Under a delivery drone, two round tubes of 16 mm carry the feet. Your part fixes such a tube to a leg plate, so that it neither slides nor turns.

Datum: the tube's axis, at the middle of your part. The leg plate's face is 21.5 mm to one side, and a thin central plate faces it 21.5 mm to the other. The part fills that space and steadies the tube between them. An M3 screw comes through the leg plate, along the tube, 16 mm above the axis. The tube has a pilot hole underneath, at the datum, for a 2.9 mm tapping screw.

The ground is 14 mm below the axis and a cage wall 18 mm to the side. The tube is pushed through after your part is in place. A hard landing drags along the tube with 45 N. Rain and wet grass are normal. Half the parts have the leg on the left, half on the right; 240 a year.

Sleeve, ear and screw seat in one small piece suit powder printing in PA12, which needs no tool for 240 a year.

The sleeve is 43 mm long and bored 16.3 mm, so the tube slides through a printed hole. Its ends carry the ears, so they are 22 mm across for 11 mm each. The waist between them has a 1.55 mm wall, and passes on the drag that the tapping screw takes from the tube.

An ear rises at each end with a hole for a melted-in M3 insert, 16 mm above the axis. Only the one at the leg is used. A lug with one ear would fit either hand too, turned end for end, but with both it can't go in the wrong way round.

Underneath, a flat seat 9.4 mm from the axis takes the tapping screw. Its head ends 11.8 mm down, clear of the ground. At 45 N the screw bears on the tube's 1 mm wall with 45 / 2.9 = 16 MPa. Two slots through the underside let water out. They leave a strip 6 mm wide round the screw, 1.25 mm thick at the seat and about 17 mm long between its held ends. The drag bends it with 45 × 17 / 8 = 96 N mm. Across the 3.2 mm hole its section modulus is 1.25 × (6³ - 3.2³) / (6 × 6) = 6.4 mm³, so it sees 15 MPa, a third of what PA12 bears.

CAD program (CadQuery, mm):

```python
"""Tube lug."""

import cadquery as cq

PLATE, LEG_T = 2, 3
M3_CLEAR = 3.2
INSERT_HOLE = 4
INSERT_DEPTH = 5.5
EYE_R = 11
LEG_X = 45.5
LEG_FACE = LEG_X - LEG_T / 2
LUG_EAR = 21
LUG_SCREW = 16
LUG_SEAT = 9.4
SKID_FIT = 16.3
LUG_X = (LEG_FACE + PLATE / 2) / 2
SIDES = (1, -1)


def block(x, y, z):
    """A box between two values on each axis."""
    return cq.Workplane("XY").box(
        abs(x[1] - x[0]), abs(y[1] - y[0]), abs(z[1] - z[0])
    ).translate((sum(x) / 2, sum(y) / 2, sum(z) / 2))


def bore(at, way, d, depth):
    """A flat-bottomed hole from a point, going the given way."""
    return cq.Workplane(cq.Plane(origin=at, normal=way)).circle(d / 2).extrude(depth)


half = LEG_FACE - LUG_X
lug = cq.Workplane("YZ").circle(EYE_R - 1.3).extrude(half, both=True)
for side in SIDES:
    collar = (
        cq.Workplane("YZ", origin=(side * (half - 5.5), 0, 0))
        .circle(EYE_R)
        .extrude(5.5, both=True)
    )
    ear = (
        cq.Workplane("XZ")
        .polyline([
            (side * half, 0),
            (side * (half - 10.5), 0),
            (side * (half - 10.5), 10),
            (side * (half - 6), LUG_EAR),
            (side * half, LUG_EAR),
        ])
        .close()
        .extrude(6, both=True)
    )
    lug = (
        lug.union(collar)
        .union(ear)
        .cut(bore((side * half, 0, LUG_SCREW), (-side, 0, 0), INSERT_HOLE, INSERT_DEPTH))
        .cut(block((side * 3, side * 7), (-EYE_R, EYE_R), (-EYE_R, -5)))  # drains
    )

lug = (
    lug.cut(bore((0, 0, 0), (0, 0, -1), M3_CLEAR, EYE_R))
    .cut(bore((0, 0, -LUG_SEAT), (0, 0, -1), 7, 1))
    .cut(bore((-half, 0, 0), (1, 0, 0), SKID_FIT, 2 * half))
)

result = lug
```
